Needed: the piece that keeps a spur gear on the end of a motor shaft inside an oil-filled gear case, 400 a year.

- The gear has an 18 mm bore with 0.5 mm chamfers and a 6 mm keyway, and a root diameter of 35 mm. Its end face is the datum.
- The shaft ends 0.5 mm below that face and has an M5 thread in its centre. The screw is a button head, 9.5 mm across and 2.75 mm high.
- A fixed wall stands 5.5 mm above the face. The piece and the screw's head turn in front of it at up to 5500 rpm and must not touch.
- The hub of the mating gear comes within 26 mm of the shaft's axis.
- The teeth are straight, so they give no thrust. The gear only has to stay against its shoulder.

A flat disc does this job. Of the 5.5 mm to the wall, the screw's head takes 2.75. A 2 mm disc leaves 0.75 mm of running clearance; a 3 mm one would touch.

The outside is 26 mm. The gear's chamfered bore opens to 19 mm, so beside the keyway the disc bears on a ring 3.5 mm wide, well inside the 35 mm root circle and 13 mm from the neighbouring hub. The hole is 5.5 mm, normal clearance for M5.

Because the shaft ends below the gear's face, the disc bridges the bore and is bent by the screw. That is why I take C45 and not a soft sheet. It is cut by laser, which needs no tool, then deburred so that it lies flat, and blackened against rust before it gets into the oil.

The model, in FreeCAD:

```python
"""Pinion washer."""

import FreeCAD as App
import Part
from FreeCAD import Vector

CLEARANCE = {2: 2.4, 2.5: 2.9, 3: 3.4, 4: 4.5, 5: 5.5, 6: 6.6, 8: 9, 10: 11, 12: 13.5}
PINION_BORE = 18
WASHER = 2  # thickness, at the ends of keyed shafts

outside = PINION_BORE + 8

result = Part.makeCylinder(outside / 2, WASHER).cut(Part.makeCylinder(CLEARANCE[5] / 2, WASHER))
Part.show(result)
```
